Please design the piece that fixes a wheel motor's standing axle to its cast aluminium carrier, from below.

The axle is 12 mm across and lies in a groove of the carrier. Its underside has a flat 5 mm from the axis and 30.2 mm long, with a step at each end. The carrier's seats lie 0.2 mm higher than the flat. They have four M4 threads, 10 mm deep, at ±12.5 mm across the axle and ±8.5 mm along it, measured from the flat's middle.

The motor turns back on the axle with 5 N m at peak. The wheel may press up with 150 N, as far as 70 mm outboard of the flat's middle. The axle must neither turn nor creep along.

The turning motor begins 18.5 mm outboard. Wet grass and wash water reach the place. A dealer undoes it to change a motor. Each mower has four such axles, so 200,000 a year.

A flat plate is enough, because the axle brings the flat. I stamp it from 304 sheet, which stays free of rust where grass lies on it.

The plate is 38 × 30 mm. The 30 mm side drops between the steps of the flat with 0.1 mm at each end, so it also holds the axle lengthwise. Four 4.5 mm holes leave 4.25 mm to the edges.

The flat is 6.6 mm wide, so 5 N m needs 5 / 0.0033 = 1.5 kN on it. The wheel's load adds 150 × 70 / 17 = 620 N on one row of screws.

At 3.04 mm thick the plate bends fully at about 3 kN, counted at a yield of 205 MPa over the 9.2 mm from flat to screw. Closing the 0.2 mm gap therefore gives the plate a small lasting set, and it presses on the flat with about that force. After a motor change, a new plate is the safe choice.

The part in FreeCAD (millimetres):

```python
"""Axle clamp."""

import FreeCAD as App
import Part
from FreeCAD import Vector

SIDES = (-1, 1)  # left, right
CLAMP_Y = (109, 126)
CLAMP = (38, 30, 3.04)
CLAMP_SCREWS = [(side * 12.5, y) for side in SIDES for y in CLAMP_Y]


def make_axle_clamp():
    length, width, thickness = CLAMP
    clamp = Part.makeBox(length, width, thickness, Vector(-length / 2, -width / 2, 0))
    corners = [e for e in clamp.Edges if e.BoundBox.ZLength > thickness / 2]
    clamp = clamp.makeFillet(3, corners)
    holes = [
        Part.makeCylinder(2.25, thickness, Vector(x, y - sum(CLAMP_Y) / 2, 0))
        for x, y in CLAMP_SCREWS
    ]
    return clamp.cut(holes)


result = make_axle_clamp()
Part.show(result)
```
